Please design the cross rail of a robot's gripper frame. Four go into each frame, 1,200 a year, all alike. It is 450 mm long. Measured from mid-length, other rails cross it at ±172 mm, above or below, and a clamp arm or a coupling plate sits at the middle.

Everything is held by M5 and M4 slot nuts, which must slide to any place on any of the four sides. A nut's body is 8 mm wide and 3.7 mm thick, and from 2.4 mm below the lips it tapers to 5.4 mm wide at its bottom. Its neck is 4.8 mm wide, and its sprung ball needs a floor 4.2 mm below the lips. On two of the four rails, a 4 mm dowel stands 10 mm out of the coupling plate at mid-length and must locate the rail.

The clamp twists the rail at its middle with up to 22 N m, held at the two crossings. The robot carries the frame, so mass counts. Keep the section within 30 mm square.

Nuts at any place on four sides mean a constant section with four grooves, so the rail is extruded in 6063-T6, sawn to 450 mm and anodised.

The section is 25 mm square. Each groove opens 5.2 mm for the nut's 4.8 mm neck and is 8.6 mm wide inside. Its lips are 2.3 mm thick, and the floor lies 6.5 mm down, which leaves the 4.2 mm that the ball needs.

Twist is the main load, and open walls resist it poorly. The metal between the grooves therefore forms five closed cells: a 9 mm round core and a 5.4 mm square one in each corner, with 1.4 mm outer walls. The area is 267 mm², so a rail weighs 0.32 kg.

The dowel's hole is reamed to 4.03 mm in the floor of one groove, at mid-length. It breaks into the core, which leaves room for the dowel's end. All four rails get the hole, so there is one part to stock.

The model, in FreeCAD:

```python
"""Cross rail."""

import FreeCAD as App
import Part
from FreeCAD import Vector

RAIL, RAIL_R, SLOT = 25, 1, 5.2
LIP, SLOT_WIDE, SLOT_FLOOR, SLOT_DEEP = 2.3, 8.6, 5.2, 6.5  # inside of the groove, close round the nut
CORE_D, CORNER_W, CORNER_WALL = 9, 5.4, 1.4  # five closed cells against twisting
CROSS_L = 450
PIN_FREE = 4.03
PIN_MOUTH = 4.6


def rounded_bar(width, radius, length, y=0, z=0):
    bar = Part.makeBox(length, width, width, Vector(-length / 2, y - width / 2, z - width / 2))
    return bar.makeFillet(radius, [e for e in bar.Edges if abs(e.Length - length) < 1e-6])


def make_rail(length):
    top, slope, pitch = RAIL / 2, (SLOT_WIDE - SLOT_FLOOR) / 2, RAIL - 2 * CORNER_WALL - CORNER_W
    half = [(SLOT / 2, top + 1), (SLOT / 2, top - LIP), (SLOT_WIDE / 2, top - LIP), (SLOT_WIDE / 2, top - SLOT_DEEP + slope), (SLOT_FLOOR / 2, top - SLOT_DEEP)]
    outline = [(-y, z) for y, z in half] + half[::-1]
    points = [Vector(-length / 2, y, z) for y, z in outline]
    groove = Part.Face(Part.makePolygon(points + points[:1])).extrude(Vector(length, 0, 0))

    voids = [groove.rotated(Vector(0, 0, 0), Vector(1, 0, 0), 90 * i) for i in range(4)]
    voids.append(Part.makeCylinder(CORE_D / 2, length, Vector(-length / 2, 0, 0), Vector(1, 0, 0)))
    for y in (-pitch / 2, pitch / 2):
        for z in (-pitch / 2, pitch / 2):
            voids.append(rounded_bar(CORNER_W, 1, length, y, z))
    return rounded_bar(RAIL, RAIL_R, length).cut(voids)


RAIL_DOWEL, RAIL_DOWEL_DEEP = Vector(0, 0, SLOT_DEEP - RAIL / 2), 4

rail = make_rail(CROSS_L)
# takes the coupling plate's dowel
rail = rail.cut(Part.makeCylinder(PIN_FREE / 2, RAIL_DOWEL_DEEP, RAIL_DOWEL))
rail = rail.cut(Part.makeCone(PIN_MOUTH / 2, 0, PIN_MOUTH / 2, RAIL_DOWEL))

result = rail
Part.show(result)
```
